Background: a robot's torso rides up and down on two fixed rods. This part links torso and rods.

Datum: the mast's axis, y backward.

- Rods: 16 mm, at x = ±52, y = -27. On each run two ball bushings, 26 mm outside and 36 mm long, end to end.
- Mast: a 50 mm square tube whose front face lies at y = -25. It has M6 threads on its middle line, 30 mm apart, and must be able to shift a little sideways while it is set.
- Two 10 mm tie rods with M5 end threads stand on the part at x = ±32, y = -39 and lift it with 400 N.
- A thin steel flag for the limit switches sits at the back, held by M3 screws at x = 42 and 52.
- Tipping moment from the torso: 30 N m.
- The bushings must run without binding over 300 mm.
- One a year.

Binding is the risk, so both bushing bores and the mast's face are milled in one set-up, in one block of 6061-T6. Two bolted bearing housings would need aligning each time.

The block is 138 x 55 x 75 mm. Each bore is 26.04 mm, which leaves room for retaining compound, and ends on a 3 mm shoulder round an 18 mm hole; two bushings fill the remaining 72 mm. If the bushings take the whole 30 N m, each bore has 15 N m over the 36 mm between their middles, about 420 N on each bushing.

A notch in the back, 72 mm wide, takes the mast. Between its 10.5 mm corners the face is flat for 51 mm, which leaves the mast 0.5 mm at each side, and the 6.6 mm screw holes let it shift 0.3 mm each way. So it can find its place sideways before its two M6 screws are tightened through the 20 mm web. At the outside the wall round a bore is 4 mm. The tie rods' screws go up from below, sunk 35 mm, so that a 50 mm screw reaches their threads. The flag has two M3 threads in the back face.

The part in CadQuery (millimetres):

```python
"""Carriage. One block, so that its two bores lie as far apart as the rods' seats. In each, two LME16UU bushings are bonded down on a shoulder.
The mast is bolted to the notch's face, and finds its place sideways before its screws are tightened."""

import cadquery as cq

PITCH = {2: 0.4, 2.5: 0.45, 3: 0.5, 4: 0.7, 5: 0.8, 6: 1, 8: 1.25}  # ISO metric coarse
CLEAR = {2: 2.4, 2.5: 2.9, 3: 3.4, 4: 4.5, 5: 5.5, 6: 6.6, 8: 9}  # ISO 273 medium


def pm(size, about=0):
    """The two places that lie size to each side of about."""
    return about - size, about + size


BOND_GAP = 0.04
MAST = 50
ROD_X = 52
ROD_Y = -27
BUSH_D = 26
BUSH_L = 36
CARRIAGE_Z, CARRIAGE_X, CARRIAGE_Y, CARRIAGE_NOTCH, CARRIAGE_BOLT_Z = 587, 69, (-45, 10), (36, 10.5), (16, 46)
BUSH_SHOULDER, TIE_SCREW_SUNK = (18, 3), 35
TIE_X = 32
TIE_Y = -39
FLAG_SCREW_X = (42, 52)


def tapped(body, d, depth, plane, points):
    """Blind threads, with the tap drill's hole three pitches deeper."""
    drill = round(d - PITCH[d], 1)
    return body.copyWorkplane(plane).pushPoints(points).cboreHole(drill, d, depth, depth + 3 * PITCH[d])


RODS, TIES = [(x, ROD_Y) for x in pm(ROD_X)], [(x, TIE_Y) for x in pm(TIE_X)]
CARRIAGE_H = BUSH_SHOULDER[1] + 2 * BUSH_L
LOW_PLUG_Z = CARRIAGE_Z + (CARRIAGE_H - sum(CARRIAGE_BOLT_Z)) / 2

(x, r), (front, back) = CARRIAGE_NOTCH, CARRIAGE_Y
bolts = [(0, LOW_PLUG_Z - CARRIAGE_Z + z) for z in CARRIAGE_BOLT_Z]

block = (
    cq.Workplane("XY")
    .polyline([
        (-x, -MAST / 2), (-x, back), (-CARRIAGE_X, back), (-CARRIAGE_X, front),
        (CARRIAGE_X, front), (CARRIAGE_X, back), (x, back), (x, -MAST / 2),
    ])
    .close()
    .extrude(CARRIAGE_H)
    .edges("|Z and (not (<Y or >Y))").fillet(r)
    .edges("|Z and (<Y or >Y)").fillet(1)
)

block = (
    block.copyWorkplane(cq.Workplane("XY", origin=(0, 0, CARRIAGE_H)))
    .pushPoints(RODS)
    .cboreHole(BUSH_SHOULDER[0], BUSH_D + BOND_GAP, 2 * BUSH_L)
)
# A 45 degree chamfer at the mouth of a bore.
block = block.faces(">Z").edges(cq.selectors.RadiusNthSelector(-1)).chamfer(0.5)

block = block.copyWorkplane(cq.Workplane("XY")).pushPoints(TIES).circle(CLEAR[5] / 2).cutBlind(CARRIAGE_H)
block = block.copyWorkplane(cq.Workplane("XY")).pushPoints(TIES).circle(9 / 2).cutBlind(TIE_SCREW_SUNK)

block = (
    block.copyWorkplane(cq.Workplane("XZ", origin=(0, front, 0)))
    .pushPoints(bolts)
    .cboreHole(CLEAR[6], 11, 7, -MAST / 2 - front)
)
block = tapped(block, 3, 7, cq.Workplane("ZX", origin=(0, back, 0)), [(CARRIAGE_H / 2, x) for x in FLAG_SCREW_X])

result = block
```
